- Job: spread the force of the screw heads that clamp a robot's link arm to its elbow reducer.
- Datum: the joint axis. The arm's wall is cast aluminium, 36 mm thick, yield about 165 MPa, with a flat machined seat from 144 to 226 mm diameter.
- Sixteen M16 screws, class 10.9, on a 190 mm circle. Heads are 24 mm across and pull about 110 kN each.
- The screws are 70 mm long and need at least 24 mm in the reducer behind the wall.
- Two oil plugs, 21 mm across, sit 50 mm from the axis and must stay within reach.
- Indoors, dusty, wiped with mild disinfectant.
- 400 a year.

Straight on the aluminium, each head would press with 110,000 N / 212 mm² = 519 MPa, three times the wall's yield. A ring of 150 to 224 mm diameter gives each screw about 1,118 mm² of seat, so the mean pressure falls to 98 MPa.

The thickness is 9.53 mm plate. With the 36 mm wall it leaves 24.5 mm of a 70 mm screw for the thread; 10 mm plate would leave just the 24 mm needed, with nothing over for tolerances, and 12 mm plate only 22 mm.

S355 stands the local pressure under the heads, where the metal around confines it. The ring is flat with sixteen 17.5 mm holes, so laser cutting gives the whole shape. It's painted against disinfectant, but the seats are masked: paint under a head would creep and lose preload. The 150 mm bore leaves both plugs open to a key.

The model, in build123d:

```python
"""A3 clamp ring."""

import math
from collections import namedtuple
from build123d import *

CUT = Mode.SUBTRACT
HERE = Location()
CLEARANCE = {3: 3.4, 4: 4.5, 5: 5.5, 6: 6.6, 8: 9, 10: 11, 12: 13.5, 16: 17.5, 20: 22, 24: 25}
Drilling = namedtuple("Drilling", "at d depth tap pitch tap_depth through reamed flat", defaults=(0, 0, 0, True, False, False))
Bolts = namedtuple("Bolts", "count circle size")


def up(z):
    return Pos(0, 0, z)


def polar(radius, angle):
    return radius * math.cos(math.radians(angle)), radius * math.sin(math.radians(angle))


def ring(bolts, phase=0.5):
    return [polar(bolts.circle / 2, (k + phase) * 360 / bolts.count) for k in range(bolts.count)]


def outline(corners):
    """A sketch through corners (x, y) or (x, y, radius)."""
    edges, joints = [], []
    for before, corner, after in zip([corners[-1], *corners], corners, [*corners[1:], corners[0]]):
        p, radius = Vector(*corner[:2]), corner[2] if len(corner) > 2 else 0
        if not radius:
            joints.append((p, p))
            continue
        a, b = (Vector(*before[:2]) - p).normalized(), (Vector(*after[:2]) - p).normalized()
        half = math.acos(a.dot(b)) / 2
        joints.append((p + a * radius / math.tan(half), p + b * radius / math.tan(half)))
        edges.append(Edge.make_three_point_arc(joints[-1][0], p + (a + b).normalized() * radius * (1 / math.sin(half) - 1), joints[-1][1]))
    edges += [Edge.make_line(a[1], b[0]) for a, b in zip(joints, [*joints[1:], joints[0]]) if (a[1] - b[0]).length > 1e-6]
    return Face(Wire(edges))


def circle(d, x=0, y=0):
    return Face(Wire.make_circle(d / 2, Plane((x, y, 0))))


def prism(sketch, z0, z1, at=HERE, mode=Mode.ADD, taper=0):
    face = outline(sketch) if isinstance(sketch, list) else sketch.face()
    face = face if face.normal_at().Z > 0 else -face
    extrude(at * up(z0) * face, amount=z1 - z0, taper=taper, mode=mode)


def bored(face, points, d, depth, through=True, reamed=False):
    return [Drilling(face * Pos(*p), d, depth, through=through, reamed=reamed) for p in points]


def cleared(face, points, size, depth):
    return bored(face, points, CLEARANCE[size], depth)


def drill(holes):
    """Cuts holes down from their places; threads stand at the major diameter, and blind holes end in the drill's point."""
    tools = []
    for hole in holes:
        r = hole.d / 2
        side = [(hole.tap / 2, 0.5), (hole.tap / 2, -hole.tap_depth)] if hole.tap else [(r, 0.5), (r, -hole.depth)]
        if hole.tap and not hole.through:
            side += [(r, -hole.tap_depth), (r, -hole.depth)]
        tip = (0, -hole.depth - (0 if hole.through else 0.6 * r))
        tools.append(hole.at * Solid.revolve(Plane.XZ.location * outline([(0, 0.5), *side, tip]), 360, Axis.Z))
    add(tools, mode=CUT)


Reducer = namedtuple("Reducer", "flange flange_t body spigot length case_bolts output output_bolts sleeve sink ratio")
A2_GEAR = Reducer(395, 38, 345, 15, 140, Bolts(24, 373, 12), 310, Bolts(18, 270, 16), 60, 0, 253)
A3_GEAR = Reducer(325, 28, 276, 15, 115, Bolts(28, 304, 12), 244, Bolts(16, 190, 16), 60, 0, 236)
RING_T = 9.53
CLAMP_RINGS = {A2_GEAR: (230, 310), A3_GEAR: (150, 224)}
gear = A3_GEAR

bore, outside = CLAMP_RINGS[gear]
with BuildPart() as part:
    prism(circle(outside) - circle(bore), 0, RING_T)
    drill(cleared(up(RING_T), ring(gear.output_bolts), gear.output_bolts.size, RING_T))

result = part.part
```
